- Lower half of a clamp that holds a speed controller on top of a drone's arm. Two per arm, 8,000 a year.
- Datum: the axis of the arm tube, 40 mm outside, thin-walled carbon.
- The upper half is a rigid saddle whose clamping faces lie 0.5 above the axis.
- Two M4 x 45 cap screws per strap come from below, 28 either side of the axis. They pass the saddle and enter threads in the controller's case that begin 28.5 above the axis; they want at least 1.5 diameters of thread.
- It carries the controller's weight and the arm's vibration, but no rotor thrust.
- The tube must not be crushed or scored.
- Wet with spray and washed daily.

The screws settle the height. With 28.5 mm to the thread and 6 mm of it engaged, a 45 mm screw needs its head 10.5 mm below the axis, so the ears end there.

The load is light and the number large, so I mould it in PA6-GF30, which is also kinder to carbon than metal. A half ring with a 3 mm wall, 14 mm long, lies on the tube. It stops 0.5 mm short of the axis, which leaves 1 mm between strap and saddle: the screws then clamp the tube and not the two faces. As no face stops them, I set them to 0.7 N m on the assembly drawing: that pulls 0.7 / (0.2 x 0.004) = 875 N a screw, or 39 MPa on the 22.6 mm² under its head. The usual 3 N m for an M4 would pull 3,750 N and press with 166 MPa, where wet PA6-GF30 stands about 100, and would squeeze the thin tube four times as hard. At 0.7 N m the arm's vibration could work the screws loose, so they go in with liquid thread lock.

Round posts of 11.4 mm carry the 7 mm screw heads, and a 5 mm rib ties them to the ring so that the ears do not bend. Ring ends, posts and screw holes are drafted, and all of it draws one way, without slides.

CAD program (FreeCAD, mm):

```python
"""Strap, drawn upside down: from the tube's axis z points down, to the screw heads; x runs along the tube."""

import FreeCAD as App
import Part
from FreeCAD import Vector
from math import radians, tan

TUBE_D = 40
CLEAR = {2.9: 3.2, 3: 3.4, 3.5: 3.9, 4: 4.5, 5: 5.5}
SADDLE_L = 66
SADDLE_WALL = 3
SADDLE_GAP = 0.5
CLAMP_Y = 28
CLAMP_EAR = 10.5
CLAMP_POST = 11.4


def post(d, start, end, at, draft=0):
    """Round bosses or holes; d holds at start."""
    height = abs(end - start)
    far = d / 2 - height * tan(radians(draft))
    return [Part.makeCone(d / 2, far, height, Vector(x, y, start), Vector(0, 0, end - start)) for x, y in at]


def half_shell(length):
    """A solid round about the tube's axis, its ends drafted; seat_on_tube bores it and keeps the upper half."""
    r = TUBE_D / 2 + SADDLE_WALL
    points = [
        Vector(-length / 2 - 0.5, 0, 0),
        Vector(-length / 2, r, 0),
        Vector(length / 2, r, 0),
        Vector(length / 2 + 0.5, 0, 0),
    ]
    profile = Part.Face(Part.makePolygon(points + points[:1]))
    return profile.revolve(Vector(0, 0, 0), Vector(1, 0, 0), 360)


def seat_on_tube(solid, screws, high, draft):
    tube = Part.makeCylinder(TUBE_D / 2, 2 * SADDLE_L, Vector(0, 0, -SADDLE_L))
    tube = tube.rotated(Vector(0, 0, 0), Vector(0, 1, 0), 90)
    solid = solid.cut([tube] + post(CLEAR[4], high, SADDLE_GAP, screws, -draft))
    upper = Part.makeBox(SADDLE_L, 2 * SADDLE_L, SADDLE_L, Vector(-SADDLE_L / 2, -SADDLE_L, SADDLE_GAP))
    return solid.common(upper).removeSplitter()


def clamp_ears(x):
    posts = post(CLAMP_POST, SADDLE_GAP, CLAMP_EAR, [(x, CLAMP_Y), (x, -CLAMP_Y)], 1.6)
    top = CLAMP_EAR - 0.5
    half = 5 / 2
    far = half - (top - SADDLE_GAP) * tan(radians(1.6))
    points = [
        Vector(x - half, -CLAMP_Y, SADDLE_GAP),
        Vector(x + half, -CLAMP_Y, SADDLE_GAP),
        Vector(x + far, -CLAMP_Y, top),
        Vector(x - far, -CLAMP_Y, top),
    ]
    bar = Part.Face(Part.makePolygon(points + points[:1])).extrude(Vector(0, 2 * CLAMP_Y, 0))
    return posts + [bar]


def make_strap():
    """Its screws take 0.7 N m and thread lock: no face stops them, only the tube and the nylon."""
    strap = half_shell(14).multiFuse(clamp_ears(0)).removeSplitter()
    return seat_on_tube(strap, [(0, CLAMP_Y), (0, -CLAMP_Y)], CLAMP_EAR, 0.6)


result = make_strap()
Part.show(result)
```
